- Lower half of the oil filler cap on a pump's crankcase. It screws into the case by hand and carries the cap's outer shell for good.
- Datum: the case's filler face, up is positive.
- Below: an M33 × 2 hole. Round it lies a recess, Ø41 mm and 2.4 mm deep, with a 34 × 3 mm O-ring.
- Above: the ABS shell, a hexagon 45 mm across flats inside and 6.5 mm high, drafted 1°, with R1.5 corners. It has a 2 mm vent hole in its top, on the axis.
- The case must breathe through the cap, but the crank throws oil at it from below.
- Warm oil mist inside, rain and hose water outside.
- 3,000 a year.

The spigot has to turn with the shell, seal on the O-ring and let air out without oil. I mould it in ABS like the shell, so the two can be welded ultrasonically. A flat rim would spread the heat and weld poorly, so a ridge runs round the top of the hexagon's rim, 0.5 mm high and 1 mm wide at its foot. As it melts, the shell comes down onto the rim.

Its hexagon is 44.9 mm across flats and fills the shell, so hand torque passes through the flats. One side is sunk 0.6 mm to hide the gate's stub, and the other five locate the shell. The flat underside bears on the case outside the recess and squeezes the O-ring by 20%.

The stem reaches 14 mm down and is hollow, 26 mm across, to keep its wall even. A 2.5 mm floor closes it against splashes, except for a vent hole of about 3 mm. On the axis, that hole would lie straight under the shell's, so oil could spurt out through both and rain could drop into the case. So the hole lies 8 mm off the axis and rises from the floor through a tube 8 mm tall and 6 mm across. That leaves no straight way through, and the floor can hold a little water.

The thread and the 4 mm neck above it are cut after moulding, so the mould can open straight along the axis.

The model, in FreeCAD:

```python
"""Cap spigot."""

import FreeCAD as App
import Part
from FreeCAD import Vector
from math import cos, radians, sin, tan

GATE_SINK = 0.6  # a moulding's gate lies on a flat so deep, since its vestige stands up to 0.5 proud
RUN = 0.05  # play of a running or slip fit
FILLER_THREAD = 33
FILLER_PITCH = 2
CAP_AF = 50
CAP_H = 9
CAP_CORNER = 4
VENT_D = 2
CAP_WALL, CAP_SPIGOT, CAP_BORE, CAP_RELIEF = 2.5, 14, 26, 4
TUBE_X, TUBE_D, TUBE_H = 8, 6, 8  # the vent's tube stands off the axis, clear of the shell's hole
RIDGE_H, RIDGE_W, RIDGE_IN = 0.5, 1, 4  # the ridge that melts, and how far inside the cap's flats it runs


def slope(angle):
    return tan(radians(angle))


def turned(*corners):
    """A round piece, from the corners of its half section as (diameter, height)."""
    points = [Vector(d / 2, 0, z) for d, z in corners]
    section = Part.Face(Part.makePolygon(points + points[:1]))
    return section.revolve(Vector(0, 0, 0), Vector(0, 0, 1), 360)


def core_pin(d, deep, draft):
    """The solid stem, d across at z = 0, that narrows downward."""
    return turned((0, 0), (d, 0), (d - 2 * deep * slope(draft), -deep), (0, -deep))


def gate_flat(y):
    """What the drafted flat for a gate takes off a side that stands at y."""
    flat = y - GATE_SINK
    corners = [(flat, 0), (CAP_AF, 0), (CAP_AF, CAP_H), (flat - CAP_H * slope(1), CAP_H), (flat, 0)]
    section = Part.Face(Part.makePolygon([Vector(-CAP_AF, y, z) for y, z in corners]))
    return section.extrude(Vector(2 * CAP_AF, 0, 0))


def rounded_hexagon(apothem, corner, z):
    """The outline of a hexagon with rounded corners, two of its flats square to y."""
    reach = (apothem - corner) / cos(radians(30))
    arcs = []
    for angle in range(0, 360, 60):
        centre = Vector(reach * cos(radians(angle)), reach * sin(radians(angle)), z)
        arcs.append(Part.makeCircle(corner, centre, Vector(0, 0, 1), angle - 30, angle + 30))
    edges = []
    for arc, following in zip(arcs, arcs[1:] + arcs[:1]):
        start = arc.valueAt(arc.LastParameter)
        end = following.valueAt(following.FirstParameter)
        edges += [arc, Part.LineSegment(start, end).toShape()]
    return Part.Wire(edges)


def cap_hexagon(inset, h, taper=1):
    """The filler cap's drafted hexagon, or one that lies so far inside it."""
    apothem = CAP_AF / 2 - inset
    corner = max(CAP_CORNER - inset, 1)
    draft = h * slope(taper)
    bottom = rounded_hexagon(apothem, corner, 0)
    top = rounded_hexagon(apothem - draft, corner - draft, h)
    return Part.makeLoft([bottom, top], True, True)


def weld_ridge():
    """What melts when the shell is welded on, its crest 0.1 wide; z = 0 lies on the rim."""
    inside = (
        cap_hexagon(RIDGE_IN + 0.05, RIDGE_H, 42)
        .rotated(Vector(0, 0, 0), Vector(1, 0, 0), 180)
        .translated(Vector(0, 0, RIDGE_H))
    )
    return cap_hexagon(RIDGE_IN - RIDGE_W / 2, RIDGE_H, 42).cut(inside)


def spigot_moulding():
    """What fills the cap's shell, before its thread is cut; z = 0 bears on the case."""
    floor = CAP_WALL - CAP_SPIGOT  # a baffle against splashes
    recess = (
        cap_hexagon(2 * CAP_WALL, CAP_H - CAP_WALL)
        .rotated(Vector(0, 0, 0), Vector(1, 0, 0), 180)
        .translated(Vector(0, 0, CAP_H))
    )
    bore = turned((0, CAP_WALL), (CAP_BORE, CAP_WALL), (CAP_BORE - 0.6, floor), (0, floor))
    top = floor + TUBE_H
    tube = turned((0, floor), (TUBE_D, floor), (TUBE_D - 2 * TUBE_H * slope(1), top), (0, top))
    vent = turned((0, top), (VENT_D + 1.2, top), (VENT_D + 1, -CAP_SPIGOT), (0, -CAP_SPIGOT))
    return (
        cap_hexagon(CAP_WALL + RUN, CAP_H - CAP_WALL)
        .cut(gate_flat(CAP_AF / 2 - CAP_WALL - RUN))  # the other five sides locate the cap
        .fuse(core_pin(FILLER_THREAD + 0.7, CAP_SPIGOT, 0.7))
        .cut(recess)
        .cut(bore)
        .fuse(tube.translated(Vector(TUBE_X, 0, 0)))
        .cut(vent.translated(Vector(TUBE_X, 0, 0)))
        .fuse(weld_ridge().translated(Vector(0, 0, CAP_H - CAP_WALL)))
    )


neck = FILLER_THREAD - 1.4 * FILLER_PITCH  # the thread is cut after moulding
spigot = spigot_moulding().cut(
    turned((CAP_AF, 0), (neck, 0), (neck, -CAP_RELIEF), (FILLER_THREAD, -CAP_RELIEF), (FILLER_THREAD, 1.4 - CAP_SPIGOT),
           (neck, -CAP_SPIGOT), (CAP_AF, -CAP_SPIGOT))
)

result = spigot.removeSplitter()
Part.show(result)
```
